Between the copper and the iron of a servo motor's stator there must be an insulating lining in every slot. Please design it.

The slot, measured from the motor's axis: it begins at 32 mm, where it is 6.0 wide, and its flanks open by 10° each side to a round bottom of 4.3 mm radius that ends at 44. The mouth toward the bore is closed by another piece, which laps the lining from inside. The core is 60 mm long, built of stamped sheets that may stagger by about 0.1 mm.

The winding is of the 200 V class, and a thermostat cuts the drive at 120 °C. Coil wires are drawn in along the lining and bend away at both ends of the core. Varnish fills what is left. Ninety thousand a year, fitted by hand or inserter.

PET film bears 130 °C, which is above the thermostat's 120, and it is tough enough for wires to be drawn along it. A steel-rule die cuts the blanks cheaply, and a hot form bends them to a U.

The film is 0.25 mm thick. The U follows the slot's flanks and round bottom with 0.12 mm of play, so that it slides past staggered sheets; varnish then fills that play. Its legs run up to 32 mm from the axis, the full depth of the flanks, so the lapping piece has the longest possible overlap.

It is 66 mm long and stands 3 mm out of the core at each end. Wires bending away there lie on film, not on the sharp edge of the last sheet, and leakage has 3 mm to travel.

CAD program (build123d, mm):

```python
"""Slot liner."""

from math import cos, radians, sin, tan
from build123d import *

SHEETS = 120
SHEET_T = 0.5
CORE_L = SHEETS * SHEET_T
SLOTS = 18
TOOTH_W = 5.2
SLOT_TOP = 32
SLOT_BOTTOM = 44
SLOT_LEAN = 180 / SLOTS
SLOT_R = SLOT_BOTTOM - (SLOT_BOTTOM + TOOTH_W / 2) / (1 + sin(radians(SLOT_LEAN)))
LINER_T, CUFF = 0.25, 3
STACK_PLAY = 0.12  # round each liner, for the stagger of the sheets; the varnish fills it
LINED = STACK_PLAY + LINER_T


def slope(height, angle):
    return height * tan(radians(angle))


def slot_half_width(u, inset=0.0):
    """Half a slot's width at u from the axis; the teeth have parallel flanks."""
    return slope(u, SLOT_LEAN) - (TOOTH_W / 2 + inset) / cos(radians(SLOT_LEAN))


def slot_section(inset, top, z=0.0):
    """The slot on +x from top to its round bottom, inset from flanks and bottom."""
    near, centre = slot_half_width(top, inset), SLOT_BOTTOM - SLOT_R
    with BuildSketch(Plane.XY.offset(z)) as slot:
        with BuildLine():
            bottom = CenterArc((centre, 0), SLOT_R - inset, -90 - SLOT_LEAN, 180 + 2 * SLOT_LEAN)
            Polyline(bottom @ 1, (top, near), (top, -near), bottom @ 0)
        make_face()
    return slot.sketch


with BuildPart() as liner:
    extrude(slot_section(STACK_PLAY, SLOT_TOP), CORE_L + 2 * CUFF)
    extrude(slot_section(LINED, SLOT_TOP - 1), CORE_L + 2 * CUFF, mode=Mode.SUBTRACT)

result = liner.part
```
